Design the left rear upright of a serving trolley: it stands on a swivel caster and carries one arm of the push handle. Measure from its axis, with z = 0 at the floor.

- Boards 22 mm thick meet the +x and +y sides 21 mm out, centred on y = -4 and x = -4. They span z = 184 to 218 and 566 to 665. Their 8 x 35 mm dowels sit half in the leg, at z = 192, 210, 584 and 648.
- The arm's flat foot, 22 mm wide, lies on the -y side 21 mm out, centred on x = -4, from z = 568 to 672. Its dowels are the same size, at z = 610 and 660.
- Shelf notches fit the +x +y corner, 21.2 mm out, with a 3.2 mm radius.
- The caster's socket is 9.5 mm across and 33 mm long, with a 19 mm flange bearing at z = 96. The stem's head ends at z = 133.

Loads: 80 N up through the caster, 29 mm off-axis; 130 N lift on the handle. Indoors, country style. 500 a year.

Three sides need flats at the top, and the bottom needs a round end for the caster. Oak, 42 mm square, gives the flats as planed; the CNC lathe turns the shaft and a foot below the lower block.

The foot ends at z = 96, where the socket's flange bears. It is 24 mm across there, so the 19 mm flange lies fully on wood and 7 mm remains round the 9.5 mm bore. The caster's offset load gives 80 x 29 = 2,320 N mm on that section, or 2,320/1,324 = 1.8 MPa. The bore is 38 mm deep, 1 mm past the stem's head.

All dowel holes are 18.5 mm deep, bored in a jig. The 4 mm offset keeps holes from adjacent sides 3.5 mm apart. The arm's holes stop 5 mm short of those opposite. The block's 3 mm edge radius suits the shelf notches.

The model, in OpenSCAD:

```openscad
// Left rear leg.

$fn = 96;
eps = 0.01;
TURNED_FN = 64;  // facets around the turning
SAG = 0.04;  // of a facet along the turned profile

LEG = 42;
LEG_EDGE = 3;
LEG_TOP = 678;
BLOCK_BOTTOM = 161;
FOOT_END = 96;
SWING = 31;  // radius that clears the square
CROWN = 11;  // height of a domed end
CROWN_R = (SWING ^ 2 + CROWN ^ 2) / (2 * CROWN);
BELLY = [18.5, 425];  // radius and height of the baluster's widest place
COVE = 2;  // radius in the corners of the turning

// [radius, height, radius of the curve that leads there]
LEG_TURNING = [
    [SWING, 245, 0], [17, 256, 30], [18.5, 263, 8], [12.5, 271, -20],
    [12.5, 304, 24], [12.5, 338, 25], [each BELLY, 700], [11, 499, 400],
    [11.5, 529, 22], [11, 535, -8], [17, 547, 30], [16, 550, 0],
    [17.5, 560, 9], [SWING, 571, 30]
];
FOOT_TURNING = [
    [12, FOOT_END, 0], [17, 130, 110], [15.5, 149, 110], [17, BLOCK_BOTTOM, 12],
    [SWING, BLOCK_BOTTOM + CROWN, 30]
];

BOARD = 22;  // thickness
SET_BACK = 6;  // the step behind the leg's outer face
OFFSET = (LEG - BOARD) / 2 - SET_BACK;
APRON_TOP = 665;
RAIL_TOP = 218;
DOWEL_D = 8;
DOWEL_L = 35;
GLUE_ROOM = 1;  // under the end of a dowel, so that it doesn't hold its joint open
DOWEL_HOLE = DOWEL_L / 2 + GLUE_ROOM;
APRON_DOWELS = [-17, -81];
RAIL_DOWELS = [-8, -26];
ARM_DOWELS = [-5, -55];
SOCKET_D = 9.5;
SOCKET_BORE = 38;

// The directions in which the curve from a to b sets out and arrives.
function headings(a, b) =
    let (
        dr = b[0] - a[0],
        dz = b[1] - a[1],
        chord = atan2(dz, dr),
        turn = b[2] == 0 ? 0 : asin(norm([dr, dz]) / (2 * b[2]))
    )
    [chord - turn, chord + turn];

// The centre of the arc from a to b, or a itself for a straight line.
function centre(a, b) =
    let (h = headings(a, b)[0])
    [a[0], a[1]] + b[2] * [-sin(h), cos(h)];

// The unit vector at p that points to the left of the curve from a to b.
function normal(a, b, p) =
    let (h = headings(a, b)[0], v = centre(a, b) - p)
    b[2] == 0 ? [-sin(h), cos(h)] : sign(b[2]) * v / norm(v);

// How far p lies to the left of the curve from a to b.
function distance(a, b, p) = b[2] + normal(a, b, p) * (p - centre(a, b));

// The point at distance r from both curves that meet in b, refined from p.
function fillet_centre(a, b, c, r, p, rounds = 8) =
    rounds == 0 ? p :
    let (
        m = normal(a, b, p),
        n = normal(b, c, p),
        d = r - distance(a, b, p),
        e = r - distance(b, c, p),
        step = [d * n[1] - e * m[1], e * m[0] - d * n[0]] / (m[0] * n[1] - m[1] * n[0])
    )
    fillet_centre(a, b, c, r, p + step, rounds - 1);

// The corner b between a and c, with a fillet unless the curves run on smoothly.
function corner(a, b, c, cove) =
    let (bend = headings(b, c)[0] - headings(a, b)[1])
    abs(cos(bend)) >= cos(10) ? [b] :
    let (
        r = sign(sin(bend)) * cove,
        p = fillet_centre(a, b, c, r, [b[0], b[1]]),
        from = p - r * normal(a, b, p),
        to = p - r * normal(b, c, p)
    )
    [[from[0], from[1], b[2]], [to[0], to[1], r]];

// The points of the curve from a to b, without a itself.
function curve(a, b) =
    let (
        h = headings(a, b),
        sweep = h[1] - h[0],
        steps = b[2] == 0 ? 1 : ceil(abs(sweep) / (2 * acos(1 - SAG / abs(b[2])))),
        middle = centre(a, b)
    )
    [
        if (steps > 1)
            for (i = [1 : steps - 1])
                let (t = h[0] + sweep * i / steps)
                middle + b[2] * [sin(t), -cos(t)],
        [b[0], b[1]]
    ];

// The half section of a turned piece, with its corners eased.
module turning(points, cove) {
    last = len(points) - 1;
    eased = [
        points[0],
        for (i = [1 : last - 1]) each corner(points[i - 1], points[i], points[i + 1], cove),
        points[last]
    ];
    polygon([
        [0, points[0][1]],
        [points[0][0], points[0][1]],
        for (i = [1 : len(eased) - 1]) each curve(eased[i - 1], eased[i])
    ]);
}

module turned() {
    head = [[SWING, LEG_TOP - CROWN, 0], [0, LEG_TOP, CROWN_R]];
    rotate_extrude($fn = TURNED_FN)
        turning(concat(FOOT_TURNING, LEG_TURNING, head), COVE);
}

module block() {
    linear_extrude(LEG_TOP + CROWN)
        offset(r = LEG_EDGE)
            square(LEG - 2 * LEG_EDGE, center = true);
}

module dowel_hole() {
    cylinder(d = DOWEL_D, h = DOWEL_HOLE + eps);
}

heights = [
    for (z = APRON_DOWELS) APRON_TOP + z,
    for (z = RAIL_DOWELS) RAIL_TOP + z
];

module side_holes() {
    for (z = heights)
        translate([LEG / 2 + eps, -OFFSET, z])
            rotate([0, -90, 0])
                dowel_hole();
}

module back_holes() {
    for (z = heights)
        translate([-OFFSET, LEG / 2 + eps, z])
            rotate([90, 0, 0])
                dowel_hole();
}

module arm_holes() {
    for (z = ARM_DOWELS)
        translate([-OFFSET, -LEG / 2 - eps, APRON_TOP + z])
            rotate([-90, 0, 0])
                dowel_hole();
}

module socket() {
    translate([0, 0, FOOT_END - eps])
        cylinder(d = SOCKET_D, h = SOCKET_BORE + eps);
}

intersection() {
    difference() {
        block();
        side_holes();
        back_holes();
        arm_holes();
        socket();
    }
    turned();
}
```
